Small servo gears turn between two glass-filled nylon mouldings, which can't hold a 2 mm steel shaft directly. Each shaft end needs a seat, and one design must serve all four ends.
- Two ends belong to a fixed, ground pin of 2.00 mm, to be pushed in by hand.
- The other two are 1.98 mm journals that turn in grease at up to about 880 rpm, at the servo's highest voltage of 8.4 V.
- Side load at stall: up to about 215 N.
- The seats can be 1.5 mm deep, in bosses as small as 5.8 mm across.
- The gears' ends stay 0.3 mm from the lower moulding and 0.5 mm from the upper one; they must not rub on the plastic, and need some end play.
- Numbers: 400,000 a year, four to a servo.

Pressed straight into nylon, a 2 mm shaft would load it with 215 / (2 x 1.5) = 72 MPa. A bush 4 mm across, which bears on the 1.2 mm of its body that its chamfer leaves, brings that down to 215 / (4 x 1.2) = 45 MPa, and still leaves 0.9 mm of plastic round it in a 5.8 mm boss.

One bore of 2.00 mm serves both duties: the ground pin is a push fit, and the 1.98 mm journals run with 0.02 mm of play. Brass runs well against hardened steel in grease and turns quickly from bar, which matters at 400,000 a year.

A flange 5 mm across and 0.3 mm thick gives the gear a metal thrust face at each end, and leaves it 0.2 mm of end play. It also stops the bush at its depth. The body behind it is 1.5 mm long, with a 0.3 mm chamfer to start it in the seat. The bore is countersunk at the flange, so a shaft lowered in by hand finds its way.

The part in CadQuery (millimetres):

```python
"""Pin bush. z = 0 is the thrust face of its flange. The fixed 2.00 mm pin is a push fit in it, and a 1.98 mm journal a running fit."""

import cadquery as cq

LEAD_IN = 0.3
BREAK = 0.1
PIN_D = 2
BUSH_D = 4
BUSH_H = 1.5
BUSH_FLANGE_D = 5
BUSH_FLANGE_T = 0.3

# Its outside has a straight knurl, which holds it in the plastic; drawn smooth
result = (
    cq.Workplane("XY")
    .circle(BUSH_D / 2)
    .extrude(BUSH_FLANGE_T + BUSH_H)
    .faces(">Z")
    .edges()
    .chamfer(LEAD_IN)
    .union(cq.Workplane("XY").circle(BUSH_FLANGE_D / 2).extrude(BUSH_FLANGE_T))
    .faces("<Z")
    .workplane(origin=(0, 0, 0))
    .cskHole(PIN_D, PIN_D + 4 * BREAK, 90)
)
```
